This is the fixed foot of a welding robot; the whole arm turns on it. Datum: centre of the underside, z up, x forward.

- Below: M16 threads at (±150, ±150), and 10 mm pins at (150, −120) and (−150, 120). Any base must fit any seat.
- Above: a reducer's output, Ø150, face at z = 115, nine M10 on Ø120, 8 mm dowel at (60, 0). Its case turns round it, Ø222 from z = 145 to the turret at z = 161.
- Centre: a Ø45 cable tube, pressed in, with a Ø56 × 4 collar under the reducer.
- Rear: a connector plate 186 × 118 at x = −210, centred at z = 67, six M5 at (±84; 0, ±51). Its sockets and a battery board reach in behind it, over 142 × 86.
- A stop block at x = −166, foot 44 × 96 × 16 with its underside at z = 119, takes 6.6 kN sideways.
- Turret: its stop lug sweeps over the rear box at z = 138; a notch in it at −90° takes a 6 mm key that sets zero.
- Grease leaves through a Ø8 window in the reducer's output, at radius 44 and −80°, for an M10 × 1 drain plug in the foot's side.
- Inside: a harness clip on an M6 screw at radius 112 and −80°, z = 86; an M5 earth screw at (−38, 0), z = 99.
- Tilting moment 2 kN m; spatter; 400 a year.

The foot must be stiff, hollow for cables and cheap at 400 a year. That suits grey iron, sand cast over one core and milled from below, above and behind; only the grease drain is drilled and tapped from the side. Walls are about 10 mm with 1.5° of draft.

The reducer bolts from below through a 16 mm plate, centred in a Ø150 H7 seat. Its dowel enters a radial slot, so it sets only the angle. The pins below work the same way: one hole, and one slot that points at it. A second hole would fight the spacing of another seat.

The four feet are 20 mm thick under the bolt heads. Tilting over a corner pulls 2,000/0.424 = 4.7 kN on one bolt. The stop block lies in a 16 mm deep pocket with 0.1 mm of play, so iron takes the sideways blow and the screws only keep the block from tipping. A rim rises to z = 158, 3 mm short of the turret, and keeps spatter off the turning case.

The model, in CadQuery:

```python
"""Base."""

import math
import cadquery as cq

STOCK, DRAFT = 3, 1.5  # castings: machining stock; degrees
LEAD_IN, PLAY = 0.5, 0.03  # chamfer of bores and spigots; what a spigot lacks of its bore
EDGE_BREAK, CAST_EDGE = 0.4, 1  # where a hand meets them: the chamfer of cut edges on pieces too large to tumble, the radius of cast ones
NOTCH_W = 6
SLOT_TRAVEL = 1


def corners(x, y):
    return [(i * x, j * y) for i, j in ((1, 1), (-1, 1), (-1, -1), (1, -1))]


def rounded_box(w, h, r):
    return cq.Sketch().rect(w, h).vertices().fillet(r)


BASE_SIDE, BASE_BOLTS, JACK_HOLES, FOOT_T, FOOT_PAD = 340, 300, 260, 20, 84
FEET = corners((BASE_SIDE - FOOT_PAD) / 2, (BASE_SIDE - FOOT_PAD) / 2)
BASE_RIM_Z, BASE_PLATE_Z, J1_OUTPUT_Z, SEAT_Z = 158, 99, 115, 119
OUTPUT_D, OUTPUT_PCD, OUTPUT_N, OUTPUT_DOWEL = 150, 120, 9, 8
BASE_OUTSIDE = [(0, -STOCK), (158, -STOCK), (157, 22, 3), (140, 22, 6), (126, BASE_RIM_Z, 3), (117, BASE_RIM_Z, 2), (115, SEAT_Z, 3), (0, SEAT_Z)]
BASE_ROOM = [(0, -STOCK), (132, -STOCK), (122, BASE_PLATE_Z + 4, 8), (82, BASE_PLATE_Z + 4, 4), (76, BASE_PLATE_Z - STOCK, 4), (0, BASE_PLATE_Z - STOCK)]
BOX_REAR, BOX_FRONT, BOX_W, BOX_H, BOX_WALL, BOX_CEILING, BOX_R = -210, -90, 204, 135, 11, BASE_PLATE_Z + 4, 8
WINDOW_W, WINDOW_H, WINDOW_R = 152, 90, 11
PANEL_AT = cq.Plane((BOX_REAR, 0, 67), (0, -1, 0), (-1, 0, 0))  # the connector plate's face: x across, y up
PANEL_SCREWS = [(i * 84, j * 51) for i in (-1, 1) for j in (-1, 0, 1)]
# the J1 dog; its foot lies in a pocket in the box's roof, which takes the blow
STOP_X, STOP_Z, STOP_LONG, STOP_W, STOP_HIGH, STOP_R, STOP_PLAY = -166, BOX_H - 16, 44, 96, 39, 6, 0.1
DRAIN_ANGLE, DRAIN_R, DRAIN_Z, DRAIN_D, DRAIN_MOUTH, DRAIN_RIB = -80, 44, 107, 8, 131, 22
CLIP_X, CLIP_Z = 112, 86
TUBE_D = 45
TUBE_COLLAR = (56, 4)
BASE_PIN, BASE_PIN_DEPTH = 10, 11


def turned(points):
    """Revolves (radius, height) about the z axis. A point's third figure rounds its corner."""
    profile = cq.Workplane("XZ").moveTo(*points[0])
    for k, (x, y, *size) in enumerate(points[1:], 1):
        if not size:
            profile = profile.lineTo(x, y)
            continue
        r, here = size[0], cq.Vector(x, y)
        back, ahead = ((cq.Vector(*points[i % len(points)][:2]) - here).normalized() for i in (k - 1, k + 1))
        half = back.getAngle(ahead) / 2
        start, end = (here + way * (r / math.tan(half)) for way in (back, ahead))
        middle = here + (back + ahead).normalized() * (r / math.sin(half) - r)
        profile = profile.lineTo(start.x, start.y).threePointArc((middle.x, middle.y), (end.x, end.y))
    return profile.close().revolve(360, (0, 0), (0, 1))


def blind_hole(d, depth, drill=None, point=140):
    """Ends in the drill's point. "drill" is the diameter and depth of the drill that goes first."""
    drill_d, drill_depth = drill or (d, depth)
    profile = [(0, 1), (d / 2, 1), (d / 2, -depth)]
    if drill:
        profile += [(drill_d / 2, -depth), (drill_d / 2, -drill_depth)]
    return turned([*profile, (0, -drill_depth - drill_d / 2 / math.tan(math.radians(point / 2)))])


def tapped_hole(d, depth, pitch):
    return blind_hole(d, depth, (d - pitch, depth + 2 * pitch))


def placed(tool, workplane, points=((0, 0),)):
    return workplane.pushPoints(list(points)).eachpoint(lambda loc: tool.val().moved(loc), True)


def base_outside():
    rear = BOX_REAR - 5.5
    box = (
        cq.Workplane(origin=((BOX_FRONT + rear) / 2, 0, -STOCK))
        .placeSketch(rounded_box(BOX_FRONT - rear, BOX_W, BOX_R))
        .extrude(BOX_H + STOCK, taper=DRAFT)
        .faces(">Z").edges().fillet(4)
        .cut(cq.Workplane(origin=(0, 0, 100)).circle(121).extrude(70))
    )
    foot = (
        cq.Workplane(origin=(0, 0, -STOCK))
        .placeSketch(rounded_box(FOOT_PAD, FOOT_PAD, 16))
        .extrude(FOOT_T + 2 + STOCK, taper=DRAFT)
        .faces(">Z").edges().fillet(CAST_EDGE)
    )
    hub = turned(BASE_OUTSIDE).union(placed(foot, cq.Workplane(), FEET))
    # round the edges where the box meets the rest
    old = cq.Compound.makeCompound(hub.edges().vals() + box.edges().vals())
    return (
        hub.union(box)
        .edges()
        .filter(lambda e: cq.Vertex.makeVertex(*e.positionAt(0.5).toTuple()).distance(old) > 0.01)
        .fillet(5)
    )


def base_core():
    rear = BOX_REAR + BOX_WALL
    rib = (
        cq.Workplane()
        .box(DRAIN_MOUTH - DRAIN_R, DRAIN_RIB, DRAIN_RIB - 2)
        .edges("|X").fillet(5)
        .translate(((DRAIN_MOUTH + DRAIN_R) / 2, 0, DRAIN_Z))
        .rotate((0, 0, 0), (0, 0, 1), DRAIN_ANGLE)
    )
    clip_boss = (
        cq.Workplane()
        .box(32, DRAIN_RIB + 2, 20)
        .edges("|Z").fillet(8)
        .translate((CLIP_X + 5, 0, CLIP_Z + 10))
        .rotate((0, 0, 0), (0, 0, 1), DRAIN_ANGLE)
    )
    return (
        cq.Workplane(origin=((BOX_FRONT + rear) / 2, 0, -STOCK))
        .placeSketch(rounded_box(BOX_FRONT - rear, BOX_W - 2 * BOX_WALL + 2, 6))
        .extrude(BOX_CEILING + STOCK, taper=DRAFT)
        .faces(">Z").edges().fillet(2.5)
        .union(turned(BASE_ROOM))
        .cut(rib)
        .cut(clip_boss)
    )


base = (
    base_outside()
    .cut(base_core())
    .cut(cq.Workplane().box(1000, 1000, 20).translate((0, 0, -10)))
    .cut(cq.Workplane().box(20, 1000, 1000).translate((BOX_REAR - 10, 0, 0)))
)

# rear face and feet
rear_edges = base.faces("<X").edges().vals()
foot_edges = [e for e in base.faces("<Z").val().outerWire().Edges() if e.geomType() == "LINE"]
base = base.newObject(rear_edges + foot_edges).chamfer(EDGE_BREAK)
# the rim between the feet
base = base.faces("<Z").edges("%CIRCLE").filter(lambda e: e.radius() > 150).chamfer(EDGE_BREAK)

window = (
    cq.Workplane()
    .box(BOX_WALL + 5, WINDOW_W, WINDOW_H)
    .edges("|X").fillet(WINDOW_R)
    .translate((BOX_REAR + (BOX_WALL + 5) / 2, 0, 67))
)
stop_pocket = (
    cq.Workplane()
    .box(STOP_LONG + STOP_PLAY, STOP_W + STOP_PLAY, STOP_HIGH)
    .edges("|Z").fillet(STOP_R)
    .translate((STOP_X, 0, STOP_Z + STOP_HIGH / 2))
)
underside = cq.Workplane(origin=(0, 0, BASE_PLATE_Z - 6)).circle(72).extrude(6)

# the output's seat, the tube's collar and the tube
output_depth = SEAT_Z - J1_OUTPUT_Z
collar_depth = output_depth + TUBE_COLLAR[1]
seat = turned([
    (0, 6),
    (OUTPUT_D / 2 + LEAD_IN, 6),
    (OUTPUT_D / 2 + LEAD_IN, 0),
    (OUTPUT_D / 2, -LEAD_IN),
    (OUTPUT_D / 2, -output_depth),
    ((TUBE_COLLAR[0] + 1) / 2, -output_depth),
    ((TUBE_COLLAR[0] + 1) / 2, -collar_depth),
    (TUBE_D / 2 + LEAD_IN, -collar_depth),
    (TUBE_D / 2, -collar_depth - LEAD_IN),
    (TUBE_D / 2, BASE_PLATE_Z - 1 - SEAT_Z),
    (0, BASE_PLATE_Z - 1 - SEAT_Z),
]).translate((0, 0, SEAT_Z))

output_dowel = (
    cq.Workplane(origin=(OUTPUT_PCD / 2, 0, J1_OUTPUT_Z - OUTPUT_DOWEL - 1))
    .slot2D(SLOT_TRAVEL + OUTPUT_DOWEL + PLAY, OUTPUT_DOWEL + PLAY)
    .extrude(OUTPUT_DOWEL + 2)
)
earth = placed(tapped_hole(5, 9, 0.8), cq.Workplane("YX", origin=(-38, 0, BASE_PLATE_Z)))
panel = placed(tapped_hole(5, 16, 0.8), cq.Workplane(PANEL_AT), PANEL_SCREWS)
zero = cq.Workplane().box(NOTCH_W, 22, 7).translate((0, -123, BASE_RIM_Z - 2.5))

# sump, drain plug, drain and clip lie on one line
sump = placed(blind_hole(DRAIN_D - 1, J1_OUTPUT_Z - DRAIN_Z), cq.Workplane(origin=(DRAIN_R, 0, J1_OUTPUT_Z)))
drain_mouth = cq.Workplane("YZ", origin=(DRAIN_MOUTH, 0, DRAIN_Z))
drain_plug = placed(tapped_hole(10, 10, 1), drain_mouth)
drain = placed(blind_hole(DRAIN_D, DRAIN_MOUTH - DRAIN_R + DRAIN_D / 2, point=118), drain_mouth)
clip = placed(tapped_hole(6, 10, 1), cq.Workplane("YX", origin=(CLIP_X, 0, CLIP_Z)))

base = base.cut(window).cut(stop_pocket).cut(underside).cut(earth).cut(seat).cut(output_dowel)
for tool in (sump, drain_plug, drain, clip):
    base = base.cut(tool.rotate((0, 0, 0), (0, 0, 1), DRAIN_ANGLE))
base = base.cut(zero).cut(panel)

# any base goes onto any pedestal: the first dowel places the piece in its hole, the second turns it in a slot that points at the first
dowel = placed(
    blind_hole(BASE_PIN, BASE_PIN_DEPTH, (BASE_PIN - 0.2, BASE_PIN_DEPTH + 1)),
    cq.Workplane("YX", origin=(BASE_BOLTS / 2, -120, 0)),
)
second_dowel = (
    cq.Workplane(origin=(-BASE_BOLTS / 2, 120, -1))
    .slot2D(SLOT_TRAVEL + BASE_PIN + PLAY, BASE_PIN + PLAY, math.degrees(math.atan2(-240, BASE_BOLTS)))
    .extrude(BASE_PIN_DEPTH + 1)
)
base = base.cut(dowel).cut(second_dowel)

# output screws, feet, jacks and stop
result = (
    base
    .copyWorkplane(cq.Workplane(origin=(0, 0, J1_OUTPUT_Z)))
    .polarArray(OUTPUT_PCD / 2, 180 / OUTPUT_N, 360, OUTPUT_N)
    .hole(11, J1_OUTPUT_Z - BASE_PLATE_Z + 0.5)
    .copyWorkplane(cq.Workplane(origin=(0, 0, FOOT_T + 2)))
    .pushPoints(corners(BASE_BOLTS / 2, BASE_BOLTS / 2))
    .cboreHole(18, 26, 2, FOOT_T + 2.5)
    .copyWorkplane(cq.Workplane(origin=(0, 0, FOOT_T + 2)))
    .pushPoints(corners(JACK_HOLES / 2, BASE_BOLTS / 2))
    .hole(10, FOOT_T + 2.5)
    .copyWorkplane(cq.Workplane(origin=(STOP_X, 0, STOP_Z)))
    .pushPoints(corners(11, 36))
    .hole(8, STOP_Z - BOX_CEILING + 0.5)
)
```
